Design the upright for the two rear corners of a welded cabinet frame. It carries sheet panels outside and frame rails inside.

- It stands on a steel floor plate, the datum for heights. A solid block, 38.1 mm square, stands on top, with its underside at 1,744.85 mm.
- Rails of 38.1 mm square tube meet its two inward faces. They are centred at 1,048, 1,132 and 1,682 mm, and on the right also at 307 and 837 mm.
- A side panel and a back panel cover its two outward faces. Each is held by five M6 screws on the face's centre line, the first at 67.45 mm and the others at a pitch of 410 mm. Panels come off for service.
- When a crane lifts the cabinet, two opposite posts may carry its 826 kg: 4.1 kN of pull in each.
- Indoors.
- 600 are needed a year.

One post serves both rear corners. Its holes sit on the centre lines of two adjacent faces at equal heights, so a quarter turn makes a right post into a left one.

It is S235 square tube, 38.1 mm with a 2.1 mm wall, the same width as the rails and the block that are welded to it. It is sawn to 1,744.85 mm and drilled.

An M6 thread cut in 2.1 mm would have only two turns, too few for panels that come off again and again. Each screw therefore gets a 9 mm hole for a rivet nut. Each hole goes through one wall only, which leaves the inward faces whole for the rails.

Strength doesn't decide the section. Where two holes lie at one height, about 250 mm² of steel is left, and 4,100 N / 250 mm² is 16 MPa.

The part in build123d (millimetres):

```python
"""Rear post."""

from build123d import *

TUBE = 38.1
TUBE_WALL = 2.1
SKID = (127, 76.2)
FLOOR_T = 6.35
FLOOR = SKID[1] + FLOOR_T
TOP = 1865.5
POST_L = TOP - TUBE - FLOOR
NUT_HOLE = 9
SKIN_Z = (150, 560, 970, 1380, 1790)
ORIGIN = [(0, 0)]
UP = (Align.CENTER, Align.CENTER, Align.MIN)


def facing(way, at):
    """An upright face that looks toward the compass angle way: y is up, z points out."""
    return Location(at, (0, 0, way + 90)) * Rot(90, 0, 0)


def radial(way, r, z):
    """An upright face at the distance r from the z axis and the height z, looking toward way."""
    return Rot(0, 0, way) * facing(0, (r, 0, z))


def rod(d, z0, z1, at=ORIGIN, on=Location(), mode=Mode.ADD):
    with Locations(*[on * Pos(x, y, min(z0, z1)) for x, y in at]):
        Cylinder(d / 2, abs(z1 - z0), align=UP, mode=mode)


def bore(d, z0, z1, at=ORIGIN, on=Location()):
    rod(d, z0, z1, at, on, Mode.SUBTRACT)


def slab(w, h, z0, z1, at=ORIGIN, r=0, on=Location(), mode=Mode.ADD):
    with BuildSketch(Plane(on * Pos(0, 0, z0)), mode=Mode.PRIVATE) as outline:
        with Locations(*at):
            RectangleRounded(w, h, r) if r else Rectangle(w, h)
    extrude(outline.sketch, amount=z1 - z0, mode=mode)


def window(w, h, z0, z1, at=ORIGIN, r=0, on=Location()):
    slab(w, h, z0, z1, at, r, on, Mode.SUBTRACT)


def box_tube(w, h, wall, z0, z1, on=Location()):
    slab(w, h, z0, z1, r=2 * wall, on=on)
    window(w - 2 * wall, h - 2 * wall, z0, z1, r=wall, on=on)


POST_NUTS = [(0, z - FLOOR) for z in SKIN_Z]


def post(*ways):
    """A corner post with rivet nut holes in the faces that carry panels."""
    box_tube(TUBE, TUBE, TUBE_WALL, 0, POST_L)
    for way in ways:
        bore(NUT_HOLE, 0, TUBE, POST_NUTS, radial(way, 0, 0))


with BuildPart() as tube:
    post(0, 90)

result = tube.part
```
